We need the left flank cover of an indoor delivery robot, 30 a year, with no tool above €5,000. Datum: x toward the nose, y left of centre, z above the floor.

It fills the flank from x = -310 to 210, with 1 mm gaps to its neighbours. The skirt's seam below climbs from z = 257 at the tail end to 345 at x = 188, then drops to 323 at the nose end. Above are the deck's edge (y = 204, z = 581), a sunken tray at x = -122 to 10, and behind x = -99 the hood, at z = 614. The surface must run on from the neighbours: y = 235 at z = 280 to 350, 227 at 495, 221 at 559, then leaning in to 208 at the deck's edge and 214 at the hood. Nothing may pass y = 255. The frame's face at y = 198 has M4 threads at (x, z) = (-271, 524), (194, 510) and (-275, 294), reached through 12 mm bosses. People push on it with 100 N.

A cover of about 520 × 350 mm at 30 a year can't pay for an injection mould, so I thermoform it in ABS over a simple mould and rout the outline. That asks for one even wall, 3 mm, and a shape that lifts off sideways, without undercuts.

The surface follows the given widths. Between the screws lies a large, nearly flat field, which would drum and give under a hand. I raise a blister there, out to y = 247, with long sloping sides that stiffen the sheet and release from the mould.

The routed edge stays 0.5 mm inside each shared seam line, which leaves the 1 mm gap. At the lower seam that is measured straight up, so on its two steep parts the gap would be too narrow: 0.6 mm at x = -50 to -40 and 0.7 mm at x = 188 to 210. There the edge is routed back by a further 0.4 and 0.3 mm. The upper edge steps from 581 at the deck down to 568 beside the tray, then up to the hood. Four 12.1 mm holes take the 12 mm bosses, which are solvent-welded in and so carry the sheet. These reach the frame, so the screws clamp the bosses and not the thin sheet.

The lower edge must take the 100 N push too. On the frame's three threads alone its nose corner has no screw, and over 100 mm of nearly flat sheet hangs free below the blister: a strip 100 mm long and 150 mm wide would give by 100 × 100³ / (3 × 2,300 × 338) = 43 mm, enough to let fingers in. So the fourth hole, at (x, z) = (194, 362), takes a 36.5 mm long boss. The frame has an opening there. I ask its designer for a fourth M4 thread at that place, and to start the opening at z = 380, not 320, to leave metal for it; without that thread the corner stays loose.

Between the two lower bosses a 20 × 20 × 2 mm aluminium angle, 455 mm long, is glued inside, one leg flat on the sheet. The other leg stands inward along the lower side, from (x, z) = (-262, 273) to (186, 351). That is 6 to 17 mm above the edge, and 13 mm clear of the frame. Over the 474 mm from boss to boss the angle bends by 100 × 474³ / (48 × 70,000 × 2,880) = 1.1 mm. The 17 mm of sheet below it, taken 25 mm wide, adds 100 × 17³ / (3 × 2,300 × 56) = 1.3 mm. With some twist the edge gives by 3 to 4 mm, too little to let a finger in. The glue is an elastic one in a 1 mm bed, because over 20 °C the ABS grows 0.6 mm more than the angle.

The part in build123d (millimetres):

```python
"""Side panel left."""

import math
from functools import cache
from build123d import *

FLANK_ROWS = [(44, 221, 221, 356, -416), (120, 230, 230, 360, -420), (200, 234, 234, 363, -423), (280, 235, 235, 364, -424),
              (350, 235, 235, 364, -423), (424, 232, 232, 362, -419), (495, 227, 227, 357, -412), (559, 221, 221, 350, -402)]
BEVEL_ROW = (620, 213, 186, 284, -391)
NOSE_PLAN, TAIL_PLAN = (72, 11, 6), (48, 6, 4)  # corner reach, bulge of the end, and how far the sides draw in
WAIST = (-230, -90, 70, 170)  # where the sides run straight, blend and run straight again
SKIN = 3
SEAM = 1
NOSE_SEAM, TAIL_SEAM = 210, -310
BAND_TOP = 323
DECK_Z = 581
HOOD_Z = 614
BELT_LINE = [(TAIL_SEAM, 257), (-50, 292), (-40, 305), (188, 345), (NOSE_SEAM, BAND_TOP)]  # between side panel and skirt
SILL_LINE = [(NOSE_SEAM, DECK_Z), (65, DECK_Z), (20, 568), (-99, 568), (-99, HOOD_Z), (TAIL_SEAM, HOOD_Z)]
SILL_RADII = [0, 80, 80, 32, 0, 0]
BELT_RADII = [0, 10, 10, 10, 0]
BELT_BACK = [(0, 0), (-0.55, -0.07), (-0.57, -0.1), (0.36, 0.06), (0, 0.43)]  # moves the panel's corners so that the steep parts keep the full gap too
BLISTER_FOOT = ([(-180, 552), (216, 554), (216, 450), (70, 410), (-150, 400)], [20, 12, 12, 150, 70], 219)  # outline, radii, y
BLISTER_TOP = ([(-112, 506), (112, 508), (112, 476), (60, 470), (-100, 470)], [8, 6, 6, 60, 20], 247)
SIDE_SCREWS = [(-271, 524), (194, 510), (-275, 294), (194, 362)]  # an aluminium angle is glued inside between the last two
BOSS_HOLE = 12.1
UNDER = (Align.CENTER, Align.CENTER, Align.MAX)


def outline(points, radii=0, plane=Plane.XY):
    """A polygon with a radius at each corner, as a sketch."""
    radii = radii if isinstance(radii, list) else [radii] * len(points)
    with BuildSketch(plane) as sketch:
        with BuildLine():
            Polyline(*points, close=True)
        make_face()
        for point, r in zip(points, radii):
            if r:
                fillet(sketch.vertices().sort_by_distance((*point, 0))[0], r)
    return sketch.sketch


def facing(origin, direction, x=None):
    """A place whose z axis points along direction."""
    return Plane(origin, x_dir=x, z_dir=direction).location


def holes(places, d, depth, mode=Mode.SUBTRACT):
    """Holes that run down from each place."""
    with Locations(*places):
        Cylinder(d / 2, depth, align=UNDER, mode=mode)


def plan(z, rear, front, nose, tail, wall=0):
    """The body's outline at one height: straight sides, full corners and bulging ends."""
    def end(start, tip, half, corner, crown, taper):
        way, reach = math.copysign(1, tip), min(corner - wall, 0.6 * half)
        crown, taper = crown * half / 235, taper * half / 235
        a, b = Vector(tip - way * (reach + crown), half - taper, z), Vector(tip - way * crown, half - taper - reach, z)
        lean, run = Vector(a.X - start, -1.5 * taper, 0).normalized(), Vector(way * 2 * crown, -b.Y, 0).normalized()
        first = Vector(start, half, z)
        return [[first, first + Vector((a.X - start) / 3, 0, 0), a - lean * abs(a.X - start) / 3, a],
                [a, a + lean * 0.6 * reach, b - run * 0.6 * reach, b]], Vector(tip + way * crown, 0, z)
    (tail_side, tail_corner), tail_tip = end(max(WAIST[0], tail + 110), tail, rear, *TAIL_PLAN)
    (nose_side, nose_corner), nose_tip = end(min(WAIST[3], nose - 110), nose, front, *NOSE_PLAN)
    left = [tail_corner[::-1], tail_side[::-1], [tail_side[0], Vector(WAIST[1], rear, z)],
            [Vector(WAIST[1], rear, z), Vector(-30, rear, z), Vector(10, front, z), Vector(WAIST[2], front, z)],
            [Vector(WAIST[2], front, z), nose_side[0]], nose_side, nose_corner]
    over = lambda v: Vector(v.X, -v.Y, v.Z)
    spans = [*left, [nose_corner[-1], nose_tip, over(nose_corner[-1])], *([over(v) for v in span[::-1]] for span in left[::-1]),
             [over(tail_corner[-1]), tail_tip, tail_corner[-1]]]
    return Face(Wire([Edge.make_bezier(*span) for span in spans]))


@cache
def hull(wall=0):
    """The smooth body from the skirts to the hood; with a wall, the room inside it."""
    inset = lambda row, w, lift=0: (row[0] + lift, row[1] - w, row[2] - w, row[3] - w, row[4] + w, w)
    z, rear, front, nose, tail = BEVEL_ROW
    knee = inset(FLANK_ROWS[-1], wall, -0.45 * wall)
    with BuildPart() as body:
        loft([*(plan(*inset(row, wall)) for row in FLANK_ROWS[:-1]), plan(*knee)])
        loft([plan(*knee), plan(z, rear - wall, front - 1.15 * wall, nose - 1.5 * wall, tail + wall, 0.8 * wall)], ruled=True)
    return body.part


@cache
def flank(wall=0):
    """The hull with the blister on its right side."""
    def level(points, radii, y, inset):
        middle = sum((Vector(*p) for p in points), Vector()) / len(points)
        drawn_in = [(x - math.copysign(0.3 * inset, x - middle.X), z - math.copysign(0.3 * inset, z - middle.Y)) for x, z in points]
        return outline(drawn_in, radii, Plane.XZ.offset(y - inset))
    with BuildPart() as body:
        loft([level(*BLISTER_FOOT, wall), level(*BLISTER_TOP, wall)], ruled=True)
        add(hull(wall))
    return body.part


def side_panel_outline():
    low = [(x + dx, z + dz + SEAM / 2) for (x, z), (dx, dz) in zip(BELT_LINE, BELT_BACK)]
    points = [(min(max(x, TAIL_SEAM + SEAM / 2), NOSE_SEAM - SEAM / 2), min(z, HOOD_Z - SEAM / 2)) for x, z in low + SILL_LINE]
    return outline(points, BELT_RADII + SILL_RADII, Plane.XZ)


def side_skin(body, shape, screws):
    with BuildPart() as panel:
        extrude(shape, amount=300, dir=(0, -1, 0))
        add(body(), mode=Mode.INTERSECT)
        add(body(SKIN), mode=Mode.SUBTRACT)
        holes([facing((x, -260, z), (0, -1, 0)) for x, z in screws], BOSS_HOLE, 80)
    return panel.part


@cache
def make_side_panel_right():
    return side_skin(flank, side_panel_outline(), SIDE_SCREWS)


with BuildPart() as panel:
    add(mirror(make_side_panel_right(), Plane.XZ, mode=Mode.PRIVATE))

result = panel.part
```
